A knob outside a tripod head presses a gear wheel on its cone deep inside, and this part carries the force between them. Along the axis, the wheel's face is at 0, a thrust ball bearing (8 x 16 x 5 mm) sits at 25.2 mm, and the knob begins at 31.6 mm. A 9.96 mm spindle fills the middle up to 24.4 mm. Outside, the part turns in a 19 mm bore of an anodised drum, from 0.4 to about 20 mm, and is the journal on this side of the leaning stem, with some 230 N across it. The axial force reaches 3.6 kN. Running play is 0.04 mm, inside and outside. 1,000 a year.

The force is pure compression over a long, thin-walled shape, so a sleeve turned from 6061 aluminium is enough: 3.6 kN on its 202 mm² section is 18 MPa. Hard anodising gives it a wearing surface in the drum.

The coating adds 0.03 mm to the outside and takes as much from the bore. So the sleeve is turned to 18.93 and 10.03 mm, and ends up with 0.04 mm of play on drum and spindle.

It is 31 mm long and stops 0.6 mm before the knob. A recess 16.2 mm across and 5.8 mm deep holds the bearing, with a wall of about 1.4 mm round it. The bearing presses on the recess's floor, at about 30 MPa, so that thin wall carries no thrust. Both outer ends are chamfered to enter the bore.

The part in CadQuery (millimetres):

```python
"""Thrust sleeve. Carries the release knob's thrust to the wheel, and is the lean's left journal."""

import cadquery as cq

EDGE = 0.4
PLAY = 0.04
COAT = 0.03
CONE_LIFT = 0.4
THRUST_D = 16
THRUST_W = 5
RELEASE_KNOB_Z = THRUST_W + 1.4
SPINDLE_D = 10
SLEEVE_D = 19
STEM_LEFT = -3.3
LEAN_WHEEL_X = STEM_LEFT + CONE_LIFT  # the wheel has room to leave its cone
LEAN_KNOB_X = -34.5
KNOB_CLEAR = 0.6

LEAN_SEAT_X = LEAN_KNOB_X + RELEASE_KNOB_Z
THRUST_ROOM_D = THRUST_D + 0.2  # the housing washer centres itself on the balls
SLEEVE_BORE_D = SPINDLE_D + COAT

length, floor, d = LEAN_WHEEL_X - LEAN_KNOB_X - KNOB_CLEAR, LEAN_WHEEL_X - LEAN_SEAT_X, SLEEVE_D - PLAY - COAT
sleeve = (
    cq.Workplane("XY")
    .circle(d / 2)
    .extrude(length)
    .faces("<Z or >Z")
    .edges()
    .chamfer(EDGE)
    .faces(">Z")
    .workplane(origin=(0, 0, length))
    .cboreHole(SLEEVE_BORE_D, THRUST_ROOM_D, length - floor)
)

result = sleeve
```
